- The mast-side plate of a stacker's box-shaped fork carriage.
- Datum: centre line and floor, forks lowered.
- Around it: a steel rim 8 mm thick, 680 wide outside up to 375, then narrowing to 540 at 547. It starts at 12.
- Behind it: two fork channels, centres ±195, 180 wide, 8 mm walls, from 20 to 90 high. Each brings 6.9 kN, acting 688 behind the plate.
- In front: upright roller plates, 204 to 219 off centre. Ribs stand behind, on the same lines.
- When lowered, it must pass two legs, 130 wide and 75 high at ±195, and a scanner 88 wide and 115 high on the centre line.
- Sensor leads with 15 mm plugs pass at (55, 170). A cable clamp needs two M5 screws at 335, at −46 and −26.
- 300 a year.

Each fork brings 6.9 kN × 688 mm = 4.7 kN·m, so the plate is S355, 12 mm thick and laser cut. The roller plates and the ribs face each other through it. What passes between them crosses its thickness, and doesn't bend it.

The outline fits inside the rim. The lower edge is shaped by what stands under the lowered carriage:
- Leg notches, 142 mm wide, clear each leg by 6 mm a side. They stop at 82 mm, the underside of the fork's top wall, and leave 11 mm of plate inside each fork web for its weld.
- The scanner notch is 104 mm wide and reaches up to 140 mm: 8 mm free at each side, 25 mm above.

The leads pass an oblong opening, 64 × 26 mm, which takes several 15 mm plugs in turn. The clamp's holes are tapped M5, since the box closes behind them. A larger window, 300 × 105 mm, lies above. Edges that hands reach are broken by 0.25 mm.

The part in build123d (millimetres):

```python
"""Carriage back, drawn lying flat: X from the centre line, positive to the right as seen from the forks, Y up from the floor, Z from the mast side toward the forks."""

import math
from build123d import *

HEIGHT = 1998
SIDES = (-1, 1)  # to either side of a middle
BREAK = 0.25  # chamfer on the cut edges that a hand meets, where the piece is too large to tumble
FORK_Y = 195  # legs and forks from the centre line
LEG_WIDE = 130
FORK_LOW = 90
MAST_CABLE_Y = -36
CABLE_CLAMP_SCREWS = 20
CABLE_CLAMP_Z = (910, 335, 945)
BACK_T = 12
RIM_T = 8
RIM_R = 12
CARRIAGE_EDGE = [(340, 12), (340, 375), (270, 547)]
FORK_T = 8
SCAN_NOTCH = (52, 140)
SENSOR_WAY = (64, 26)
SENSOR_WAY_Y = 55
SENSOR_WAY_Z = 170


def sin(degrees):
    return math.sin(math.radians(degrees))


def tan(degrees):
    return math.tan(math.radians(degrees))


def mirrored(half):
    """A whole outline from its half on the positive side of the first coordinate."""
    return [*half, *[(-p[0], *p[1:]) for p in reversed(half)]]


def rectangle(u0, u1, v0, v1, radius=0):
    return [(u0, v0, radius), (u1, v0, radius), (u1, v1, radius), (u0, v1, radius)]


def centred(wide, high, centre=(0, 0), radius=0):
    return rectangle(centre[0] - wide / 2, centre[0] + wide / 2, centre[1] - high / 2, centre[1] + high / 2, radius)


def rounding(a, b, c, radius):
    """Start, middle and end of the arc that rounds the corner at b."""
    back, on = (a - b).normalized(), (c - b).normalized()
    half = back.get_angle(on) / 2
    return b + back * (radius / tan(half)), b + (back + on).normalized() * (radius / sin(half) - radius), b + on * (radius / tan(half))


def outline(corners):
    """A sketch through corners (u, v) or (u, v, radius)."""
    if sum(a[0] * b[1] - b[0] * a[1] for a, b in zip(corners, [*corners[1:], corners[0]])) < 0:
        corners = corners[::-1]
    points = [Vector(*c[:2]) for c in corners]
    turns = [rounding(points[k - 1], points[k], points[(k + 1) % len(points)], c[2]) if len(c) > 2 and c[2] else (points[k],) for k, c in enumerate(corners)]
    with BuildSketch() as sketch:
        with BuildLine():
            for turn, following in zip(turns, [*turns[1:], turns[0]]):
                if len(turn) == 3:
                    ThreePointArc(*turn)
                if (following[0] - turn[-1]).length > 1e-6:
                    Line(turn[-1], following[0])
        make_face()
    return sketch.sketch


def shifted(points, by):
    """An open line moved to its left."""
    ways = [(Vector(*b[:2]) - Vector(*a[:2])).normalized() for a, b in zip(points, points[1:])]
    lefts = [Vector(-w.Y, w.X) for w in ways]
    moves = [(a + b) / (1 + a.dot(b)) for a, b in zip([lefts[0], *lefts], [*lefts, lefts[-1]])]
    return [(p[0] + m.X * by, p[1] + m.Y * by) for p, m in zip(points, moves)]


def slab(corners, low, high, plane=Plane.XY, mode=Mode.ADD):
    extrude(plane.offset(low) * outline(corners), high - low, dir=plane.z_dir, mode=mode)


def window(corners, plane=Plane.XY):
    slab(corners, -HEIGHT, HEIGHT, plane, Mode.SUBTRACT)


def boss(d, low, high, points=((0, 0),), plane=Plane.XY, mode=Mode.ADD):
    with Locations(*[plane.location * Pos(u, v, (low + high) / 2) for u, v in points]):
        Cylinder(d / 2, abs(high - low), mode=mode)


def holes(d, points=((0, 0),), plane=Plane.XY, low=-HEIGHT, high=HEIGHT):
    boss(d, low, high, points, plane, Mode.SUBTRACT)


def break_edges(part, size):
    """Chamfers every square edge; a size of 0 leaves the piece as it is cut."""
    normals = {}
    for face in part.faces():
        for edge in face.edges():
            normals.setdefault(edge, []).append(face.normal_at(edge @ 0.5))
    if size:
        chamfer([edge for edge, sides in normals.items() if sides[0].get_angle(sides[-1]) > 75], size)


def pair(distance, upright=False):
    return [(0, s * distance / 2) if upright else (s * distance / 2, 0) for s in SIDES]


CARRIAGE_LINE = mirrored(CARRIAGE_EDGE)


def carriage_plan(notch):
    """A plate inside the rim, with a notch for each fork or leg and one for the rear lidar."""
    floor, inner = CARRIAGE_EDGE[0][1], shifted(CARRIAGE_LINE, RIM_T + 0.05)
    half, top, radius = notch
    foot = [(*SCAN_NOTCH, 10), (SCAN_NOTCH[0], floor), (FORK_Y - half, floor), (FORK_Y - half, top, radius), (FORK_Y + half, top, radius), (FORK_Y + half, floor)]
    return mirrored([*foot, inner[0], (*inner[1], RIM_R), (*inner[2], RIM_R)])


broken = BREAK

with BuildPart() as plate:
    slab(carriage_plan((LEG_WIDE / 2 + 6, FORK_LOW - FORK_T, 6)), 0, BACK_T)
    window(rectangle(-150, 150, 360, 465, 25))
    window(centred(*SENSOR_WAY, (SENSOR_WAY_Y, SENSOR_WAY_Z), 12))  # sensor leads
    break_edges(plate.part, broken)
    holes(5, [(MAST_CABLE_Y + u, CABLE_CLAMP_Z[1]) for u, _ in pair(CABLE_CLAMP_SCREWS)])

result = plate.part
```
